- On the tilting axis of a surveying telescope, this part clamps a bearing's inner ring and carries the glass circle from which the angle is read.
- Datum: the outer face of the bearing's inner ring; distances are outward along the axis.
- Shaft end: thread M17 × 0.75 from 0.9 to 4.4 mm.
- Inner ring: 20 mm bore, 23.8 mm outside. The outer ring and its housing stand still, flush with the datum, and must not be touched.
- Glass circle: 56 mm outside, 28 mm bore, 1.5 mm thick; its inner face at 2 mm.
- Two read heads look at that face from opposite sides. They begin 20 mm from the axis.
- Load: 90 N of bearing preload; speed 120° per second.
- Sealed space, -20 to +50 °C.
- The axis must come apart for service. 3,000 needed yearly.

Nut and circle seat in one piece save a joint between bearing and glass, and the axis still unscrews. It is turned from 303 stainless and threaded M17 × 0.75 through its full length of 4.4 mm.

A nose 23 mm across presses on the inner ring only. It is 0.8 mm long, so the flange behind it clears the fixed outer ring by that much.

The flange is 34 mm across. This gives the glass a seat 3 mm wide and stays 3 mm inside the read heads. The circle centres on a 27.96 mm spigot and is bonded. The 0.04 mm of play may put it 0.02 mm off centre on the hub. The hub itself is centred only by its thread, whose play of up to about 0.25 mm in a 6H/6g fit may add 0.13 mm. At a track radius of about 24 mm, 0.15 mm would be 1,300 seconds; the two opposed heads average this out to about 4 seconds, which must be calibrated out, and again whenever the nut has been undone.

Two 2 mm holes in the end face, 22.4 mm apart, take a pin spanner. They are inside the glass, so the nut can be tightened with the circle in place.

The part in OpenSCAD (millimetres):

```openscad
// Circle hub. Z runs outward along the tilting axis; the datum, the outer face of the bearing's inner ring, is at z = 45.

$fn = 96;

eps = 0.01;

start = 45;
EL_CIRCLE_X = 47;
HUB_END = 49.4;
edge = 0.2;  // chamfer on the outer corners

spigot_d = 23;
flange_d = 34;
flange_start = 45.8;
seat_d = 27.96;
bore_d = 17;  // threaded, pitch 0.75

spanner_radius = 11.2;
spanner_d = 2;
spanner_depth = 2;

// Half the section of the turned shape, from (radius, z) corners.
module section() {
    polygon([
        // outside
        [spigot_d / 2 - edge, start],
        [spigot_d / 2, start + edge],
        [spigot_d / 2, flange_start],
        [flange_d / 2 - edge, flange_start],
        [flange_d / 2, flange_start + edge],
        [flange_d / 2, EL_CIRCLE_X - edge],
        [flange_d / 2 - edge, EL_CIRCLE_X],
        [seat_d / 2, EL_CIRCLE_X],
        [seat_d / 2, HUB_END - edge],
        [seat_d / 2 - edge, HUB_END],
        // bore
        [bore_d / 2 + edge, HUB_END],
        [bore_d / 2, HUB_END - edge],
        [bore_d / 2, start + edge],
        [bore_d / 2 + edge, start]
    ]);
}

// What the drill takes out, downward from z = 0, with its conical tip.
module drilling(d, depth) {
    tip = 0.6 * d / 2;
    rotate_extrude()
        polygon([
            [0, eps],
            [0, -depth - tip],
            [d / 2, -depth],
            [d / 2, eps]
        ]);
}

module spanner_holes(radius, z, d, depth) {
    for (side = [-1, 1])
        translate([side * radius, 0, z])
            drilling(d, depth);
}

difference() {
    rotate_extrude() section();
    spanner_holes(spanner_radius, HUB_END, spanner_d, spanner_depth);
}
```
